A low guard in front of a conveyor ends on the right beside a taller machine post, and needs an upright there from 235 to 715 mm above the floor. From its lower end, two rails 35 mm deep with M6 threads in their ends join its left side at 17.5 and 462.5 mm, and hold a 4 mm panel whose edge the upright must also grip in rubber. Two 6 mm steel straps, already fixed to the machine, lie against its back with M6 threads at 103 and 389 mm; a hood's corner rests on its top end with about 100 N, the right side must stay flush, and 12 are made a year.

The strap screws settle most of this post. They have to come from the front, since the machine's post closes off the right and the straps are already in place behind.

A 480 mm length of slotted profile, 35 x 35 mm in 6063-T6, suits the rails' depth and gives the panel its groove. It is sawn, drilled, countersunk and anodised.

At each strap an 11 mm hole sinks the screw head 11 mm, onto the solid middle web. A 30 mm screw then passes the remaining 24 mm and fills the strap's 6 mm of thread.

The rail screws enter from the right, countersunk, so that side stays flush against its neighbour. The top is sawn square as a seat for the hood; 100 N is little for the section.

The part in CadQuery (millimetres):

```python
"""Infeed right post."""

import cadquery as cq

CLEAR = {4: 4.5, 5: 5.5, 6: 6.6, 8: 9, 10: 11, 12: 13.5, 14: 15.5}  # ISO 273 clearance holes
PROFILE = 35
BASE_TOP = 235
SLOT_W = 8
SLOT_DEPTH = 12
PORT_D = 5
PROFILE_WALL = 3
PROFILE_WEB = 13
PROFILE_EDGE = 1
MID = PROFILE / 2
FIX_SINK, SINK_D, COUNTERSINK_D = MID - PROFILE_WEB / 2, 11, 13.5
LOWER_TOP = 715
STRAPS_Z = (338, 624)


def profile_points():
    """Outline of the guard profile, with a panel slot on +x."""
    edge, lip, floor = MID - PROFILE_EDGE, SLOT_W / 2, MID - SLOT_DEPTH
    plain = [(edge, -MID), (MID, -edge), (MID, edge), (edge, MID)]
    slotted = plain[:2] + [(MID, -lip), (floor, -lip), (floor, lip), (MID, lip)] + plain[2:]
    return slotted + [(-x, -y) for x, y in plain]


def above(foot, heights):
    return [z - foot for z in heights]


LOWER_RAILS = (BASE_TOP + MID, LOWER_TOP - MID)
length = LOWER_TOP - BASE_TOP
joints = above(BASE_TOP, LOWER_RAILS)
fixes = above(BASE_TOP, STRAPS_Z)

inside = MID - PROFILE_WALL
void_y = (inside + PROFILE_WEB / 2) / 2

piece = (
    cq.Workplane("XY")
    .polyline(profile_points())
    .close()
    .moveTo(0, 0)
    .circle(PORT_D / 2)
    .pushPoints([(0, void_y), (0, -void_y)])
    .rect(2 * inside, inside - PROFILE_WEB / 2)
    .extrude(length)
)

# Countersunk joint holes from the -x side
piece = (
    piece.copyWorkplane(cq.Workplane("ZY", origin=(-MID, 0, 0)))
    .pushPoints([(z, 0) for z in joints])
    .cskHole(CLEAR[6], COUNTERSINK_D, 90, depth=PROFILE)
)

# Sunk strap fixings from the +y side
piece = (
    piece.copyWorkplane(cq.Workplane("ZX", origin=(0, MID, 0)))
    .pushPoints([(z, 0) for z in fixes])
    .cboreHole(CLEAR[6], SINK_D, FIX_SINK, depth=PROFILE)
)

result = piece
```
